This is the front half of a fish robot's tail fin: upright, flat and seen by visitors. It swings about an upright root pin and carries a sprung flap at its rear.

Datum: the root pin's axis at the fin's middle height; x forward, z up.

- A metal fork reaches from the pin to x = −17, between z = −11 and 5. It grips the plate behind x = −9.5, with M2 screws at (−13.5, −7) and (−13.5, 1).
- The pin's head, 5 mm across, rises to z = 6.2. Below the fork sits its clip, 6 mm across, and the pin ends at z = −13.
- A 2.5 mm plastic rivet, on which the root's springs bear, sits at (−12, 10).
- The flap's axis is at x = −59, and its front edge is 100 mm high. Two hinges are riveted at x = −53.5, z = ±23 and ±31, with 1.5 mm rivets.
- A coil spring, 7.7 mm across and 12.5 high, stands on that axis at z = 0, with an M2 anchor screw at (−50, 8).

The fork and hinges suit sheet of 2.5 mm. The worst load is 20 N sideways at x = −52. Fresh water; six a year.

The plate widens from the fork to the flap's full 100 mm, like a fish's tail, and ends at x = −57, 2 mm short of the hinge axis. Just behind the fork it is about 55 mm high. The 20 N push bends it there with 20 × 35 = 700 N mm, which gives 700/57 = 12 MPa in 2.5 mm sheet if the full height shares it. The fork grips only 16 mm of that height; if this strip carried everything, it would see 700/17 = 41 MPa, about the yield of ABS. The truth lies between, so the push must be tried. ABS is red right through, so scratches don't show and it needs no paint in the water.

A notch in the front edge goes back to x = −10 between z = −14 and 5.5. It keeps the plate off the closed part of the fork by 0.5 mm, and its lower edge lies 1 mm below the pin's end. A second notch, 15 high and 2.8 deep, gives the coil spring about 1 mm of room all round.

Screw holes are 2.2 mm, rivet holes 1.6, and the button's 2.6. Everything lies in one flat outline, so it is routed from sheet in one clamping. The notches' inner corners have a 1.1 mm radius for the cutter.

The part in CadQuery (millimetres):

```python
"""Tail plate, drawn flat: x is forward and y up from the brief's datum; z is the thickness, from the left face to the right."""

import math
import cadquery as cq

FLAP_POSE = 27
CLEAR = {2: 2.2, 3: 3.2}
TAIL_T = 2.5
NOTCH_R = 1.1
TAIL_Z = -7
FLAP_X = -59
FLAP_GAP = 4
COIL_NOTCH_W, COIL_NOTCH_L = 15, 2.8  # in the rear edge, for the flap's spring
TAIL_HALF = [(-3, 14, 1), (-9, 23, 12), (FLAP_X + FLAP_GAP / 2, 50, 1)]
TAIL_NOSE = [(-10, -14, NOTCH_R), (-10, 5.5, NOTCH_R), (-4, 5.5, 1)]
BAR_Z = 3
ROOT_Z = -10
FORK_SCREWS = [(-13.5, -4), (-13.5, 4)]
BUTTON_AT = (-12, BAR_Z - TAIL_Z)
BUTTON_HOLE = 2.6
HINGES_Z = (-27, 27)
RIVET_HOLE = 1.6
RIVET_X = 5.5
RIVET_PITCH = 8
COIL_TURNS = 8
COIL_PITCH = 1.4
COIL_LEG = 9
COIL_EYE_R = 2.4
COIL_H = COIL_PITCH * (COIL_TURNS + FLAP_POSE / 360)
COIL_EYE_Z = COIL_H / 2 + COIL_EYE_R


def outline(corners):
    """A polygon whose corners (x, y, radius) are rounded."""
    arcs = []
    for before, corner, after in zip(corners[-1:] + corners[:-1], corners, corners[1:] + corners[:1]):
        at = cq.Vector(*corner[:2])
        back = (cq.Vector(*before[:2]) - at).normalized()
        on = (cq.Vector(*after[:2]) - at).normalized()
        setback = corner[2] / math.tan(back.getAngle(on) / 2)
        arcs.append((at + back * setback, at + on * setback))
    last = arcs[-1][1]
    sketch = cq.Workplane("XY").moveTo(last.x, last.y)
    for start, end in arcs:
        sketch = sketch.lineTo(start.x, start.y).tangentArcPoint((end.x, end.y), relative=False)
    return sketch.close()


def both_sides(half):
    return half + [(x, -y, r) for x, y, r in reversed(half) if y]


def coil_notch(edge, way):
    """The upper corners of the spring's notch in a plate's edge; the plate lies that way along x."""
    return [(edge, COIL_NOTCH_W / 2, 0.5), (edge + way * COIL_NOTCH_L, COIL_NOTCH_W / 2, NOTCH_R)]


RIVETS_Z = [z + side * RIVET_PITCH / 2 for z in HINGES_Z for side in (-1, 1)]

corners = both_sides(TAIL_HALF + coil_notch(FLAP_X + FLAP_GAP / 2, 1)) + TAIL_NOSE
screws = [*[(x, z + ROOT_Z - TAIL_Z) for x, z in FORK_SCREWS], (FLAP_X + COIL_LEG, COIL_EYE_Z)]

result = (
    outline(corners)
    .extrude(TAIL_T)
    .faces(">Z")
    .workplane(origin=(0, 0, 0))
    .pushPoints(screws)
    .hole(CLEAR[2])
    .pushPoints([(FLAP_X + RIVET_X, z) for z in RIVETS_Z])
    .hole(RIVET_HOLE)
    .pushPoints([BUTTON_AT])
    .hole(BUTTON_HOLE)
)
```
